A gimbal camera tilts between the two arms of a yoke. A motor carries one side; this pin carries the other and is fitted last, from outside, with the camera already hanging in place. Positions run outward along the tilt axis from the bearing's outer face.

- Bearing in the camera: 8 x 16 x 5 mm, between -5 and 0. It must be free to shift along the pin, as the motor's side already fixes the camera.
- Yoke arm: solid, from 3 to 13 mm, with a 10 mm hole.
- An M3 set screw in the yoke meets the pin at 8 mm, square to the axis.
- The pin must come out by hand after the screw has been tightened many times.
- Load: at most 21 N across the axis, turning through 120 degrees.
- 100 a year.

All of it is round, so it is turned from bar in one piece. The load hardly matters: 21 N acts about 3 mm from the step, which gives 63 N mm on a 50 mm³ section, or 1.3 MPa. I use 7075 for a hard, light pin.

The 7.99 mm journal slides in the bearing and reaches 0.5 mm past its inner end. The step up to 9.97 mm comes 0.5 mm outside the bearing, so the bearing can shift and isn't pushed sideways. The thicker part slips into the yoke's 10 mm hole.

A 19 mm head, 1.5 mm thick, meets the yoke's outer face. It sets the depth and gives fingers something to pull. Under the set screw runs a groove 9 mm in diameter and 3.6 mm wide. Any burr that the screw raises stays below the sliding surface, so the pin still comes out.

The part in FreeCAD (millimetres):

```python
"""Idler pin."""

import FreeCAD as App
import Part
from FreeCAD import Vector

YOKE_RIGHT = 70
YOKE_T = 10
IDLER_HOLE = 10
CAMERA_X = (-23, 52.5)
CAMERA_COVER_T = 2.5
IDLER_L = 12
IDLER_X = CAMERA_X[1] + CAMERA_COVER_T
IDLER_PIN_L = YOKE_RIGHT + YOKE_T - IDLER_X - IDLER_L
IDLER_SEAT_D, IDLER_FLOAT = IDLER_HOLE - 0.03, 0.5  # the pin slips in, and its bearing floats on it
IDLER_GROOVE_D, IDLER_GROOVE = 9, [IDLER_PIN_L - YOKE_T / 2 + side * 1.8 for side in (-1, 1)]  # for the set screw

# (diameter, z) from the axis at the bottom to the axis at the top
IDLER_PIN_OUT = [
    (0, -5.5),
    (7.99 - 2 * 0.5, -5.5),
    (7.99, -5.5 + 0.5),
    (7.99, IDLER_FLOAT),
    (IDLER_SEAT_D - 2 * 0.3, IDLER_FLOAT),
    (IDLER_SEAT_D, IDLER_FLOAT + 0.3),
    (IDLER_SEAT_D, IDLER_GROOVE[0]),
    (IDLER_GROOVE_D, IDLER_GROOVE[0]),
    (IDLER_GROOVE_D, IDLER_GROOVE[1]),
    (IDLER_SEAT_D, IDLER_GROOVE[1]),
    (IDLER_SEAT_D, IDLER_PIN_L),
    (19, IDLER_PIN_L),
    (19, IDLER_PIN_L + 1.5 - 0.6),
    (19 - 2 * 0.6, IDLER_PIN_L + 1.5),
    (0, IDLER_PIN_L + 1.5),
]

points = [Vector(d / 2, 0, z) for d, z in IDLER_PIN_OUT]
section = Part.Face(Part.makePolygon(points + points[:1]))
pin = section.revolve(Vector(0, 0, 0), Vector(0, 0, 1), 360)

result = pin
Part.show(result)
```
